- Houses the 230 V, 900 W suction motor of a vacuum dock, quietens it, and lets its warm exhaust out downward.
- Datum: the motor's axis, heights above the floor.
- Motor: 1.05 kg, 108 mm across, from z 32 to 140; 35,000 rpm; 0.3 N m at starting.
- Lower rubber mount: 38.1 mm across, with a 14 mm hole in its middle, standing under the motor from z 28.
- Upper rubber mount: 116.2 mm across, from z 126 up. It also seals against a floor above, at z 145. Round it lies a plate with its underside at z 142.
- Exhaust filter: foam ring 114.4 outside, 43 inside, 10 thick, under the motor.
- Support: three posts at radius 44, at 90°, 210° and 330°, tops at z 26, each for an ST2.9 tapping screw from above.
- Room: radius 63.
- The motor's lead, 4.6 mm across, leaves downward through the lower mount's hole.
- Yearly need: 150,000.

A deep cup suits a motor that is held at both ends by rubber. It stands on the posts at z 26 and ends at z 135, so its rim overlaps the upper mount by 9 mm. The bore there is 116 mm, a light squeeze on 116.2.

I injection mould it in flame-retardant PP. A mains motor inside calls for the V0 grade, and PP is tough and damps vibration. Walls are 2.7 mm and the floor 2. With 0.6° of draft the cup narrows downward and leaves its mould without slides.

A ring 12 mm high on the floor holds the lower mount and centres the foam filter. Nine 17 mm holes let the exhaust out between the three screws. Together they open 9 × 227 = 2,040 mm², and 5.8 mm of floor remains between neighbouring holes. The lead has its own 7 mm hole near the centre, inside the ring.

The model, in OpenSCAD:

```openscad
// Motor can.

$fn = 192;

WALL = 2.0;
DRAFT = 0.6;
CLEAR = 3.2;
TURBINE_FOOT_D = 30.0;
CAN_D = 116.0;
CAN_Z = 26.0;
CAN_TOP_Z = 135.0;
CAN_SCREW_R = 44.0;
CAN_ANGLES = [90, 210, 330];

floor_z = CAN_Z + WALL;
eps = 0.01;

function polar(r, angle) = [r * cos(angle), r * sin(angle)];

CAN_SCREWS = [for (angle = CAN_ANGLES) polar(CAN_SCREW_R, angle)];

// Diameter d at z0, narrowing towards z1
module boss(d, z0, z1) {
    h = abs(z1 - z0);
    translate([0, 0, z0])
        mirror([0, 0, z1 < z0 ? 1 : 0])
            cylinder(h = h, d1 = d, d2 = d - 2 * h * tan(DRAFT));
}

// Drafted pocket, open at the top z0
module pocket(d, z0, z1) {
    boss(d + 2 * eps * tan(DRAFT), z0 + eps, z1);
}

// Straight holes through the floor
module bores(points, d) {
    for (p = points)
        translate([p[0], p[1], CAN_Z - eps])
            cylinder(h = WALL + 2 * eps, d = d);
}

difference() {
    union() {
        difference() {
            boss(CAN_D + 5.4, CAN_TOP_Z, CAN_Z);
            pocket(CAN_D, CAN_TOP_Z, floor_z);
        }
        boss(TURBINE_FOOT_D + 12, floor_z - 0.5, floor_z + 12);
    }
    pocket(TURBINE_FOOT_D + 8, floor_z + 12, floor_z);
    bores([for (angle = CAN_ANGLES, turn = [30, 60, 90]) polar(44, angle + turn)], 17);  // exhaust
    bores(CAN_SCREWS, CLEAR);
    bores([[-4, 0]], 7);  // motor lead
}
```
